A circuit board needs a conductor that carries 32 A of mains current through the window of a sensing ring. The ring stands 12 mm above the board. The conductor starts in a 3.1 mm plated hole, 4 mm off the centre of a 13 mm window, and ends in a second such hole 21.7 mm away; there it may have to pass a second ring, also 12 mm high, through the middle of a 5 mm window. The board is 1.6 mm thick and is soldered underneath. Each product takes two, so 60,000 a year.

Copper wire of 2.8 mm has 6.2 mm², so 32 A runs at 5.2 A/mm². The piece uses 60 mm of wire, about 0.17 milliohm, and loses 0.17 W. The wire leaves 1.1 mm all round in the 5 mm window and the same to the edge of the 13 mm one.

I bend it as a staple, with both bends at one radius, 4.5 mm on the centreline. The top runs 18 mm above the board, so the legs stay straight up to 13.5 mm and the bends begin clear of the 12 mm rings. Tails of 3 mm pass the board and stand out 1.4 mm for the solder. A stamped strip would need a die and fill a round window worse; wire needs only cutting and two bends.

CAD program (FreeCAD, mm):

```python
"""Sensing link."""

from math import hypot, sqrt

import FreeCAD as App
import Part
from FreeCAD import Vector

LINK_D = 2.8
LINK_BEND = 4.5
LINK_TAIL = 3
LINK_DX = 8.5
LINK_DY = 20
LINK_H = 18
LINK_SPAN = hypot(LINK_DX, LINK_DY)
span = LINK_SPAN
high = LINK_H

# Inset of each bend's midpoint from its sharp corner, along x and z
inset = LINK_BEND * (1 - sqrt(0.5))

start = Vector(0, 0, -LINK_TAIL)
bend1_start = Vector(0, 0, high - LINK_BEND)
bend1_mid = Vector(inset, 0, high - inset)
bend1_end = Vector(LINK_BEND, 0, high)
bend2_start = Vector(span - LINK_BEND, 0, high)
bend2_mid = Vector(span - inset, 0, high - inset)
bend2_end = Vector(span, 0, high - LINK_BEND)
end = Vector(span, 0, -LINK_TAIL)

path = Part.Wire([
    Part.LineSegment(start, bend1_start).toShape(),
    Part.Arc(bend1_start, bend1_mid, bend1_end).toShape(),
    Part.LineSegment(bend1_end, bend2_start).toShape(),
    Part.Arc(bend2_start, bend2_mid, bend2_end).toShape(),
    Part.LineSegment(bend2_end, end).toShape(),
])
profile = Part.Wire([Part.makeCircle(LINK_D / 2, start, Vector(0, 0, 1))])
link = path.makePipeShell([profile], True, False)

result = link
Part.show(result)
```
